- Closes the top of a welded tube frame, 1000 x 940, and carries a stage and a wafer loader.
- Datum: x from the middle, y from the frame's front face. Tubes below: 60 wide along front and back, 40 wide along both sides and at x 98. Covers 1.5 thick stand from the level of its top face up, flush with the frame's outside.
- Stage: four rubber mounts with M8 studs at x -385 and 2, y 75 and 585; up to 450 N each.
- Loader: M6 screws at x 144 and 414, y 80, 410 and 770. Its two motors, 57 square, hang through at x 200 and 358, y 675.
- Cables pass at (-165, 816), (160, 835), (320, 835) and (445, 200).
- Cable strips: M4 threads at (268, 803), (268, 853). At (-190, 868), (-140, 868) M4 bolts pass through to nuts and hold one strip above and one below.
- Earth screws M5: (457, 140), (-230, 675), (-400, 800).
- The bare frame is lifted by slings through this plate.
- 60 a year.

One sheet of S235, 6 mm thick, does this job: it welds to the tubes, and the laser cuts its outline and windows in one go. At 997 x 937 it stays 1.5 inside the frame, which leaves the weld along its edge room behind the covers' outer faces.

The stage mounts set the thickness. The two rear ones stand about 75 mm from the nearest tube, so 450 N bends the plate with 34 N m. If a strip 150 wide carries that, the stress is about 38 MPa. Six millimetres also hold the M8, M6 and M5 threads without nuts.

The motors get openings of 70 x 70, which leaves 6.5 mm round each. Cables pass through rounded windows that take rubber edging. Three large openings, 250 x 380 under the stage and two of 180 x 170 under the loader, let the slings through.

The model, in FreeCAD:

```python
"""Table plate."""

import FreeCAD as App
import Part
from FreeCAD import Vector


def both(half, middle=0):
    return middle - half, middle + half


def grid(us, vs):
    return [(u, v) for u in us for v in vs]


CLEAR = {2: 2.4, 2.5: 2.9, 3: 3.4, 4: 4.5, 5: 5.5, 6: 6.6, 8: 9, 10: 11}
SHEET = 1.5
WIDTH = 1000
DEPTH = 940
HALF = WIDTH / 2
TABLE_T = 6
MOUNTS = grid((-385, 2), (75, 585))  # under the stage
LOADER_X, CASSETTE_PITCH, ELEVATOR_SCREW_Y = 279, 158, 675
LOADER_BOLTS = grid(both(135, LOADER_X), (80, 410, 770))
CABLE_WINDOW, TABLE_WINDOWS = (70, 50, 15), [(-165, 816), (160, 835), (320, 835)]
FRONT_WINDOW, FRONT_WINDOW_AT = (22, 60, 10), (445, 200)  # for the front panel's cables
SLING_WINDOWS = {(250, 380): [(-192, 330)], (180, 170): grid([LOADER_X], (195, 465))}  # under the stage and the loader; the bare frame is slung through them


def plan(place, pattern):
    """Where the hole pattern of a part at that place lies, seen from above."""
    points = [place.multVec(Vector(u, v, 0)) for u, v in pattern]
    return [(p.x, p.y) for p in points]


TABLE_EARTHS = [(457, 140), (-230, 675), (-400, 800)]
RISER_SCREWS = grid(both(25), [18])
RISERS = [
    App.Placement(Vector(TABLE_WINDOWS[0][0], 850, 0), App.Rotation()),
    App.Placement(Vector(250, 828, 0), App.Rotation(Vector(0, 0, 1), -90)),
]  # the cable strips


def block(xs, ys, zs, r):
    """A box between limits; its edges along Z have radius r."""
    box = Part.makeBox(xs[1] - xs[0], ys[1] - ys[0], zs[1] - zs[0], Vector(xs[0], ys[0], zs[0]))
    upright = [e for e in box.Edges if e.BoundBox.ZLength > (zs[1] - zs[0]) / 2]
    return box.makeFillet(r, upright)


def drill(d, span, points):
    low, high = span
    return [Part.makeCylinder(d / 2, high - low, Vector(x, y, low)) for x, y in points]


def window(size, span, points):
    """Openings of a width, a height and a corner radius."""
    width, height, r = size
    return [block(both(width / 2, x), both(height / 2, y), span, r) for x, y in points]


through = (-TABLE_T, 0)
plate = block(both(HALF - SHEET), (SHEET, DEPTH - SHEET), through, r=3)

cuts = drill(8, through, MOUNTS)
cuts += drill(6, through, LOADER_BOLTS)
cuts += drill(5, through, TABLE_EARTHS)
cuts += drill(CLEAR[4], through, plan(RISERS[0], RISER_SCREWS))
cuts += drill(4, through, plan(RISERS[1], RISER_SCREWS))
cuts += window((70, 70, 6), through, grid(both(CASSETTE_PITCH / 2, LOADER_X), [ELEVATOR_SCREW_Y]))
cuts += window(CABLE_WINDOW, through, TABLE_WINDOWS)
cuts += window(FRONT_WINDOW, through, [FRONT_WINDOW_AT])
for size, places in SLING_WINDOWS.items():
    cuts += window((*size, 30), through, places)

result = plate.cut(cuts)
Part.show(result)
```
